Operators in wet gloves open this cap at every refill of a spraying drone's chemical tank.

Heights are from the tank's top:
- Filler neck: outside thread M120 × 3 from 9 to 22 up; flat lip 24 up, 108 inside and 116 outside. A flange 132 across surrounds its foot, 3 high.
- Flat seal: 108 × 122 × 2, stays in the cap, to be squeezed to 1.6 on the lip.
- Air valve: pushes into a 10 mm hole in the middle; it lets in air as the pumps draw up to 24 l/min.
- Pressure: a few millibar of suction; liquid splashes against the inside.
- Crop chemicals, sun, 0 to 45 °C.
- 200 a year.

An inside thread of 120 mm would need an unscrewing mould, which 200 caps a year don't pay for. I turn the cap from a billet of UV-stabilised HDPE, which stands up to the chemicals and the sun, and mill the grips.

The thread is 14 mm long, of which 11 mm engage the neck. Above it a recess of 121 mm holds the 122 mm seal by its edge, so it comes off with the cap. When the seal is squeezed to 1.6, the cap's lower edge is still 3 mm clear of the neck's flange.

Suction of a few millibar is only a few newtons over the mouth, so a 3.5 mm top is enough. For wet gloves the outside is 134 mm across, with 18 scallops 3 mm deep. They leave 4 mm of wall over the thread and stop above the lower rim, which stays whole.

The model, in FreeCAD:

```python
"""Tank cap."""

import math
import FreeCAD as App
import Part
from FreeCAD import Vector

FILLER_THREAD = 120
NECK_H = 24
SEAL = 1.6


def polar(r, angle):
    return r * math.cos(math.radians(angle)), r * math.sin(math.radians(angle))


def turned(profile):
    points = [Vector(x, 0, z) for x, z in profile]
    face = Part.Face(Part.makePolygon(points + points[:1]))
    return face.revolve(Vector(0, 0, 0), Vector(0, 0, 1), 360)


CAP_TOP = NECK_H + SEAL + 3.5
TANK_CAP = [(FILLER_THREAD / 2, 6), (67, 6), (67, CAP_TOP - 3), (64, CAP_TOP), (5, CAP_TOP), (5, NECK_H + SEAL), (60.5, NECK_H + SEAL), (60.5, NECK_H - 4), (FILLER_THREAD / 2, NECK_H - 4)]

cap = turned(TANK_CAP)
grips = [Part.makeCylinder(18 / 2, CAP_TOP - 12, Vector(*polar(73, 20 * k), 12)) for k in range(18)]  # finger grips
cap = cap.cut(grips).removeSplitter()

result = cap
Part.show(result)
```
